The output of a steering servo turns 90 degrees each way and delivers 2.94 N m at stall, with 147 N sideways on the horn. Heights are from the underside of its lower bearing. That bearing is 5 x 11 x 3 mm, and the upper one, 6 x 13 x 3.5, begins at 11.25 mm. A 6 mm O-ring seals above it, and the case ends at 15.65 mm. Horns have a 25-tooth, 5.9 mm spline about 4 mm deep and an M3 screw. A ten-tooth pinion of module 0.5, shift +0.4, drives it at 11 mm centres, from 5.35 to 9.3 mm, under a 14.5 mm wheel. A 2.5 x 5 mm stop pin sits 6 mm off the axis, opposite the pinion at neutral, with its lower end at 3.4 mm. The lower end must also drive a sensor shaft through a coupler. Mud reaches the spline. 3,000 a year.

Gear, shaft and spline are one piece, so no joint has to pass 2.94 N m. The teeth carry 2.94 / 0.0085 = 346 N, which calls for case-hardened 16MnCr5. The wheel has 34 teeth and a 3.8 mm face.

The spline is weakest at its 5.3 mm root round the M3 thread: 2,940 / 26 mm³ = 112 MPa in torsion. Its grooves run out above the seal, and a short taper leads the ring onto the journal.

Both journals are ground 0.015 mm under the bearings' bores, so nothing is pressed through the balls. Nickel protects the exposed end and takes up part of that slip.

The stop pin's hole leaves 0.4 mm under the tooth gap outside it. Those teeth never come near the pinion. Seven more holes of the same 2.55 mm lighten the web. An oblong pocket, 3.8 x 2.9 mm, keeps the coupler from creeping round.

The model, in FreeCAD:

```python
"""Output gear. It stands on z = 0, the underside of the lower bearing; the heights among the constants count from the servo's base, OUTPUT_Z lower."""

import math
import FreeCAD as App
import Part
from FreeCAD import Vector

LEAD_IN = 0.2
PRESSURE_ANGLE, SHIFT, BACKLASH = 20, 0.4, 0.015  # the backlash thins the wheel's teeth; the pinion's stay full
OUTPUT_WHEEL = (0.5, 34, -SHIFT, BACKLASH)  # module, teeth, shift, backlash
DECK = 13.6
END_PLAY, GEAR_GAP = 0.05, 0.15
WHEEL_1_T, WHEEL_2_T, OUTPUT_FACE, WHEEL_3_T = 0.7, 1.2, 3.8, 1.8
GEAR_1_Z = DECK + 2 * END_PLAY
WHEEL_2_Z = GEAR_1_Z + WHEEL_1_T + GEAR_GAP
GEAR_3_Z = WHEEL_2_Z + WHEEL_2_T + GEAR_GAP
WHEEL_3_Z = GEAR_3_Z + OUTPUT_FACE + GEAR_GAP
CEILING = WHEEL_3_Z + WHEEL_3_T + GEAR_GAP
SPLINE_TEETH, SPLINE_D, SPLINE_ROOT = 25, 5.9, 5.3  # standard 25-tooth servo spline
SPLINE_Z, SPLINE_TIP, SPLINE_TIP_R = 26.3, 30, 0.7
SPLINE_VEE, JOURNAL_TOP, JOURNAL_TAPER = 0.4, 25.85, 0.2  # the grooves run out above the seal, in a taper that leads it on
HORN_THREAD, HORN_THREAD_L, HORN_DRILL_L = 3, 5.5, 7  # M3 for the horn screw
UPPER_BEARING, LOWER_BEARING = (6, 13, 3.5), (5, 11, 3)  # bore, outside, width
UPPER_BEARING_Z, LOWER_BEARING_Z = CEILING, DECK - END_PLAY - LOWER_BEARING[2]
OUTPUT_Z, OUTPUT_NECK_D, OUTPUT_HUB_D = LOWER_BEARING_Z, 7.2, 6.2
SLIP = 0.015
JOURNAL_D = UPPER_BEARING[0] - SLIP
LOWER_JOURNAL_D = LOWER_BEARING[0] - SLIP
COUPLER_SPAN = 3.8
COUPLER_W = 2.9
COUPLER_L = 2.6
OUTPUT_PHASE = 180 / OUTPUT_WHEEL[1]
STOP_R = 6
STOP_PIN = (2.5, 5)
STOP_PIN_Z = 13.95
STOP_PIN_HOLE = 2.55
WEB_HOLE_R, WEB_HOLE_STEP = 5.1, 45  # lightening holes, drilled like the stop pin's
ORIGIN, X, Z = Vector(0, 0, 0), Vector(1, 0, 0), Vector(0, 0, 1)


def polar(r, degrees, z=0):
    return Vector(r * math.cos(math.radians(degrees)), r * math.sin(math.radians(degrees)), z)


def polygon(points):
    return Part.Face(Part.makePolygon(points + points[:1]))


def half_section(points):
    """The section of a turned piece from (diameter, z) points."""
    return polygon([Vector(d / 2, 0, z) for d, z in points])


def tip_d(gear):
    module, teeth, shift, backlash = gear
    return module * (teeth + 2 + 2 * shift)


def root_d(gear):
    module, teeth, shift, backlash = gear
    return module * (teeth - 2.5 + 2 * shift)


def tooth_gaps(gear, z, height):
    """All gaps of an involute gear, with a tooth on +X."""
    module, teeth, shift, backlash = gear
    pressure = math.radians(PRESSURE_ANGLE)
    base_r, root_r, out_r = module * teeth / 2 * math.cos(pressure), root_d(gear) / 2, tip_d(gear) / 2 + 0.02
    half_tooth = (math.pi / 2 + 2 * shift * math.tan(pressure) - backlash / module) / teeth + math.tan(pressure) - pressure

    def flank(r, side):
        roll = math.acos(min(base_r / r, 1))
        return polar(r, side * (180 / teeth - math.degrees(half_tooth - math.tan(roll) + roll)), z)

    foot_r = root_r + 0.35 * module
    mid_r = (foot_r + out_r) / 2
    peak = Vector(out_r + module, 0, z)
    outline = Part.Wire([
        Part.Arc(flank(foot_r, -1), Vector(root_r, 0, z), flank(foot_r, 1)).toShape(),
        Part.Arc(flank(foot_r, 1), flank(mid_r, 1), flank(out_r, 1)).toShape(),
        Part.LineSegment(flank(out_r, 1), peak).toShape(),
        Part.LineSegment(peak, flank(out_r, -1)).toShape(),
        Part.Arc(flank(out_r, -1), flank(mid_r, -1), flank(foot_r, -1)).toShape(),
    ])
    gap = Part.Face(outline).extrude(Vector(0, 0, height))
    return [gap.rotated(ORIGIN, Z, (i + 0.5) * 360 / teeth) for i in range(teeth)]


def output_blank():
    """Outside of the output gear: from the lower journal to the wheel's rim, and from there to the tip of the spline."""
    wheel, face, foot, shoulder = tip_d(OUTPUT_WHEEL), GEAR_3_Z + OUTPUT_FACE, LOWER_BEARING_Z + LOWER_BEARING[2], UPPER_BEARING_Z - END_PLAY
    below = [(LOWER_JOURNAL_D - 2 * LEAD_IN, OUTPUT_Z), (LOWER_JOURNAL_D, OUTPUT_Z + LEAD_IN), (LOWER_JOURNAL_D, foot), (OUTPUT_HUB_D, foot), (OUTPUT_HUB_D, GEAR_3_Z),
             (wheel - 2 * LEAD_IN, GEAR_3_Z), (wheel, GEAR_3_Z + LEAD_IN)]
    above = [(wheel, face - LEAD_IN), (wheel - 2 * LEAD_IN, face), (OUTPUT_NECK_D, face), (OUTPUT_NECK_D, shoulder), (JOURNAL_D, shoulder), (JOURNAL_D, JOURNAL_TOP),
             (SPLINE_D, JOURNAL_TOP + JOURNAL_TAPER), (SPLINE_D, SPLINE_TIP)]
    return [(d, z - OUTPUT_Z) for d, z in below + above]


def coupler_outline(turn=0):
    """Oblong, so that the coupler can't creep round in the output gear."""
    r, c = COUPLER_W / 2, (COUPLER_SPAN - COUPLER_W) / 2
    outline = Part.Wire([
        Part.LineSegment(Vector(-c, -r, 0), Vector(c, -r, 0)).toShape(),
        Part.Arc(Vector(c, -r, 0), Vector(c + r, 0, 0), Vector(c, r, 0)).toShape(),
        Part.LineSegment(Vector(c, r, 0), Vector(-c, r, 0)).toShape(),
        Part.Arc(Vector(-c, r, 0), Vector(-c - r, 0, 0), Vector(-c, -r, 0)).toShape(),
    ])
    return Part.Face(outline).rotated(ORIGIN, Z, 90 + turn)


def spline_groove():
    """A vee along Z, with its root on the axis, and the round run-out that a pointed cutter leaves at z = 0."""
    v = SPLINE_VEE
    vee = polygon([ORIGIN, Vector(v, -v, 0), Vector(v, v, 0)]).extrude(Vector(0, 0, SPLINE_TIP - SPLINE_Z))
    run_out = polygon([ORIGIN, Vector(v, -v, 0), Vector(v, 0, 0)]).revolve(ORIGIN, X, 180)
    return vee.fuse(run_out).removeSplitter()


tip, face_z = SPLINE_TIP - OUTPUT_Z, GEAR_3_Z - OUTPUT_Z

part = half_section([(0, 0)] + output_blank() + [(0, tip)]).revolve(ORIGIN, Z, 360)
part = part.makeFillet(SPLINE_TIP_R, [e for e in part.Edges if isinstance(e.Curve, Part.Circle) and abs(e.CenterOfMass.z - tip) < 1e-6])
part = part.rotated(ORIGIN, Z, 19 * OUTPUT_PHASE)  # puts the seam in a tooth gap and a spline groove
part = part.cut(tooth_gaps(OUTPUT_WHEEL, face_z, OUTPUT_FACE))

groove = spline_groove().translated(Vector(SPLINE_ROOT / 2, 0, SPLINE_Z - OUTPUT_Z))
part = part.cut([groove.rotated(ORIGIN, Z, i * 360 / SPLINE_TEETH) for i in range(SPLINE_TEETH)])

part = part.cut(coupler_outline(turn=-OUTPUT_PHASE).extrude(Vector(0, 0, COUPLER_L)))

bore = half_section([
    (0, tip), (HORN_THREAD + 2 * LEAD_IN, tip), (HORN_THREAD, tip - LEAD_IN), (HORN_THREAD, tip - HORN_THREAD_L),
    (HORN_THREAD - 0.5, tip - HORN_THREAD_L), (HORN_THREAD - 0.5, tip - HORN_DRILL_L), (0, tip - HORN_DRILL_L),
])
part = part.cut(bore.revolve(ORIGIN, Z, 360))

holes = [Part.makeCylinder(STOP_PIN_HOLE / 2, STOP_PIN[1], polar(STOP_R, -OUTPUT_PHASE, STOP_PIN_Z - OUTPUT_Z))]
for angle in range(WEB_HOLE_STEP, 360, WEB_HOLE_STEP):
    holes.append(Part.makeCylinder(STOP_PIN_HOLE / 2, OUTPUT_FACE, polar(WEB_HOLE_R, angle - OUTPUT_PHASE, face_z)))
part = part.cut(holes)

result = part
Part.show(result)
```
